A servo reads its output angle from a potentiometer, and any slack between the two makes the arm hunt. I need the small link that joins them.

Take the mouth of the pocket in the output gear as zero, on the shaft's axis. The pocket is 3.4 mm long, 3.56 mm wide and 3 mm deep, with 0.2 mm corner radii. The potentiometer's shaft enters from the mouth as a flat blade, 1.5 mm thick and 3 mm wide over its rounded edges, its 2.6 mm flats facing the pocket's 3.56 mm width. The blade ends 1.6 mm inside, with a 0.3 mm bevel.

The gear turns 90° each way, and the potentiometer drags with about 2 mN·m. The link must stay in the gear when the two are parted. There is grease about. 100,000 a year.

The link must grip the blade without slack, yet let it slide in blind. I make it a fork in acetal, which springs well and shrugs off grease. It has one constant profile, so it moulds simply.

The fork's crown is 3.6 mm wide in the 3.56 mm pocket and holds by that press. Below the crown the two jaws are only 3.2 mm over their outsides, which leaves 0.18 mm a side to spring.

The slot narrows from 1.6 mm at its root to 1.42 mm near the mouth, so each jaw is pushed out 0.04 mm by the blade. With a jaw 0.8 mm thick, bent over 1.65 mm, the strain is 1.5 × 0.8 × 0.04 / 1.65² = 1.8 per cent, and the pinch is about 9 N. Across the blade's 2.6 mm flats that keeps full contact up to about 8 mN·m, four times the drag, while the fork is new. Acetal held bent for years keeps only about half its pinch, which leaves about 4 mN·m, twice the drag.

The mouth flares to 2 mm to lead the blade in. The slot is 2.1 mm deep, so the blade never bottoms.

The part in CadQuery (millimetres):

```python
"""Potentiometer driver. A fork whose sprung jaws pinch the potentiometer's blade, so that it follows the output without play."""

import cadquery as cq

WEB = 0.9
GAP = 0.2
END_PLAY = 0.05
BREAK = 0.15
DRIVER_L = 3
DRIVER_W = 3.6
DRIVER_H = 3
DRIVER_JAW = 0.8
DRIVER_BITE = 0.04
BLADE_T = 1.5

inner, root = BLADE_T / 2 + END_PLAY, DRIVER_H - WEB
outer = inner + DRIVER_JAW
half = [(inner, root), (BLADE_T / 2 - DRIVER_BITE, 0.45), (BLADE_T / 2 - DRIVER_BITE, 0.3), (inner + GAP, 0), (outer, 0), (outer, root),
        (DRIVER_W / 2, root), (DRIVER_W / 2, DRIVER_H - BREAK), (DRIVER_W / 2 - BREAK, DRIVER_H)]
driver = (
    cq.Workplane("YZ")
    .polyline(half + [(-y, z) for y, z in half[::-1]])
    .close()
    .extrude(DRIVER_L / 2, both=True)
)

result = driver
```
